Each swivelling caster hangs on a 15 mm stem. Between the top of its fork and the underside of a 6002 bearing's inner ring there must be a gap of exactly 5 mm, held while the stem's nut clamps the stack with about 10 kN. The bearing's inner ring is about 20.4 mm across, and its outer ring stands still. On four casters of every five, a fixed ring with a 29 mm bore surrounds the gap. The place is near the floor, open to mopping water, and 500 are needed a year.

The part passes the clamping force into the inner ring and must touch nothing else. A 20 mm outside diameter stays within the inner ring and leaves 4.5 mm to the fixed ring around it. The bore is 15.25 mm, a free fit on the stem.

With 0.3 mm chamfers the end face is 113 mm², so 10 kN gives 89 MPa. Stainless 303 bears that, turns easily and needs no coating, which would spoil the length and wear off in the wet.

It is turned and parted from bar, then faced to 5 mm in soft jaws, so that both ends are parallel. Ends out of parallel would tilt the bearing ring.

The model, in CadQuery:

```python
"""Crown spacer."""

import cadquery as cq

POST_Z = 200
LEG_FOOT = (-2, 67)
FORK_TOP = 193
STEM_HOLE = 15.25
CROWN_SPACER_D = 20

CROWN_SPACER_L = POST_Z + LEG_FOOT[0] - FORK_TOP
lead = 0.3

result = (
    cq.Workplane("XY")
    .circle(CROWN_SPACER_D / 2)
    .circle(STEM_HOLE / 2)
    .extrude(CROWN_SPACER_L)
    .edges(cq.selectors.RadiusNthSelector(-1))
    .chamfer(lead)
)
```
